- Joins a servo's output horn to a wheel or drum on a walking and rolling robot; 30 a year.
- Datum: the horn's face and axis.
- The horn is 17 mm across, with a 6 mm pilot 1.2 mm high, an M2 thread in its centre and four plain 4 mm holes on a 12 mm circle.
- Its maker's push rivets fit those holes. They take 2.2 or 5.2 mm of material under a head 5 mm across and 0.7 mm high.
- The hub is at least 41 mm across. It has a 6.3 mm centre bore, 3.3 mm deep, for a pilot and the centre screw's head, and two 3.4 mm holes 30 mm apart, through which long M3 screws come from outside.
- The hub must go on one way round only. It has a slot 3.4 mm wide and 2.5 mm deep at (10, 7), pointing to the axis.
- Torque: 0.39 N·m at stall. Side load: 8 N.

Plain holes and rivets decide the thickness. The long rivet wants a 5.2 mm web, and a 0.8 mm recess sinks its head below the hub's seat, which makes 6 mm. At stall each of the four rivets carries 0.39 / (4 x 0.006) = 16 N. An M2 screw through the middle clamps the spacer to the horn.

A 6.3 mm socket at the back takes the horn's pilot. In front, a new 6 mm pilot centres the hub. A 3 mm peg at (10, 7) fixes which way round the hub goes, and its radial slot leaves the centring to the pilot alone.

Two 4 mm holes, 30 mm apart, take M3 inserts for the hub's screws. They set the 38 mm length, with 2 mm of wall outside each. The sides are cut to flats 23 mm apart.

It is printed solid in PLA with its axis upright, which keeps pilots and holes round.

CAD program (FreeCAD, mm):

```python
"""Horn spacer. Four rivets drive it from the servo's horn, and the horn's centre screw clamps it. Long M3 screws run through the hub into the spacer's inserts."""

import math
import FreeCAD as App
import Part
from FreeCAD import Vector

SPACER_D, SPACER_T, SPACER_FLATS = 38, 6, 23
HUB_KEY, HUB_KEY_D, HUB_KEY_H = (10, 7), 3, 2  # a wheel or drum goes on its spacer one way only
PLATE_SCREW_X = 15
XL_HORN_PCD = 12
LONG_WEB = 5.2
RIVET_CLEAR, RIVET_HEAD_CLEAR = 4.1, 5.4
PILOT_D = 6
PILOT_H = 1.2
M2_CLEAR = 2.3
M3_INSERT_D = 4


def both_sides(*points):
    return [(side * x, y) for x, y in points for side in (1, -1)]


def circle_of(diameter, count=4, start=0):
    angles = [math.radians(start + 360 * k / count) for k in range(count)]
    return [(diameter / 2 * math.cos(a), diameter / 2 * math.sin(a)) for a in angles]


def at_height(points, z):
    return [Vector(x, y, z) for x, y in points]


def chamfered_boss(diameter, height, base):
    boss = Part.makeCylinder(diameter / 2, height, base)
    top = [e for e in boss.Edges if abs(e.CenterOfMass.z - base.z - height) < 1e-4]
    return boss.makeChamfer(0.4, top)


r, y = SPACER_D / 2, SPACER_FLATS / 2
x = math.sqrt(r**2 - y**2)
outline = Part.Wire([
    Part.LineSegment(Vector(-x, -y, 0), Vector(x, -y, 0)).toShape(),
    Part.Arc(Vector(x, -y, 0), Vector(r, 0, 0), Vector(x, y, 0)).toShape(),
    Part.LineSegment(Vector(x, y, 0), Vector(-x, y, 0)).toShape(),
    Part.Arc(Vector(-x, y, 0), Vector(-r, 0, 0), Vector(-x, -y, 0)).toShape(),
])
spacer = Part.Face(outline).extrude(Vector(0, 0, SPACER_T))
for p in at_height(both_sides((PLATE_SCREW_X, 0)), 0):
    spacer = spacer.cut(Part.makeCylinder(M3_INSERT_D / 2, SPACER_T, p))

spacer = spacer.fuse(chamfered_boss(PILOT_D, PILOT_H, Vector(0, 0, SPACER_T)))
spacer = spacer.fuse(chamfered_boss(HUB_KEY_D, HUB_KEY_H, Vector(*HUB_KEY, SPACER_T)))
spacer = spacer.removeSplitter()

spacer = spacer.cut(Part.makeCylinder(PILOT_D / 2 + 0.15, PILOT_H + 0.1))  # socket for the pilot of the servo's horn
spacer = spacer.cut(Part.makeCone(PILOT_D / 2 + 0.15, M2_CLEAR / 2, 2, Vector(0, 0, PILOT_H + 0.1)))
spacer = spacer.cut(Part.makeCylinder(M2_CLEAR / 2, SPACER_T + PILOT_H))
for p in at_height(circle_of(XL_HORN_PCD), 0):
    spacer = spacer.cut(Part.makeCylinder(RIVET_CLEAR / 2, SPACER_T, p))
for p in at_height(circle_of(XL_HORN_PCD), LONG_WEB):
    spacer = spacer.cut(Part.makeCylinder(RIVET_HEAD_CLEAR / 2, SPACER_T - LONG_WEB, p))

result = spacer.removeSplitter()
Part.show(result)
```
